A small plug-in tube carries compressed air, 6 bar and at most 8, across the joint between a fixed stem and an air distributor that floats up to 0.2 mm sideways as its housing turns round it. Each of the two pieces has a reamed socket, 6 mm in diameter and 8 mm deep, and their faces stand 1 mm apart; the tube must stay in place by itself, seal at both ends and put no side load worth mentioning on the distributor. Three serve each head, so 450 a year are needed, for dry indoor air.

A rigid joint would force the distributor sideways, so the tube is made to rock. It is acetal, turned from rod and parted off; it slides without grease and can't score the sockets.

It is 16 mm long in 17 mm of room, so it can't fall out of either socket and never jams endwise. The ends are 5.84 mm in diameter, with 0.08 mm of clearance all round. Behind each 3.3 mm end the tube is relieved to 5 mm, so that it doesn't touch the socket's mouth when it tilts. The ends allow nearly 3°, or about 0.6 mm over the 12.7 mm between their middles, three times what is asked.

One O-ring of 1 mm cord sits 1.7 mm from each end, squeezed by a fifth in a 0.8 mm gland. The 2.5 mm bore leaves 0.95 mm of wall under the grooves.

The model, in CadQuery:

```python
"""Jumper tube. Takes one air line from the stem into the core, and rocks in its two O-rings as the core floats."""

import cadquery as cq


def groove(r, z, width, floor):
    """Four corners of a ring groove, upward."""
    return [(r, z - width / 2), (floor, z - width / 2), (floor, z + width / 2), (r, z + width / 2)]


JUMPER_D = 6
JUMPER_L = 16
SHOE_BORE = 2.5
SMALL_GROOVE, SMALL_DEPTH = 1.3, 0.8  # radial gland for a 1 mm cord

JUMPER_R, JUMPER_SEALS = JUMPER_D / 2 - 0.08, (1.7, JUMPER_L - 1.7)
JUMPER_GROOVES = sorted([(z, SMALL_GROOVE, JUMPER_D / 2 - SMALL_DEPTH) for z in JUMPER_SEALS] + [(JUMPER_L / 2, JUMPER_L - 6.6, 2.5)])
JUMPER_SECTION = [(SHOE_BORE / 2, 0), (JUMPER_R, 0), *[c for g in JUMPER_GROOVES for c in groove(JUMPER_R, *g)], (JUMPER_R, JUMPER_L), (SHOE_BORE / 2, JUMPER_L)]

result = cq.Workplane("XZ").polyline(JUMPER_SECTION).close().revolve(360, (0, 0, 0), (0, 1, 0))
```
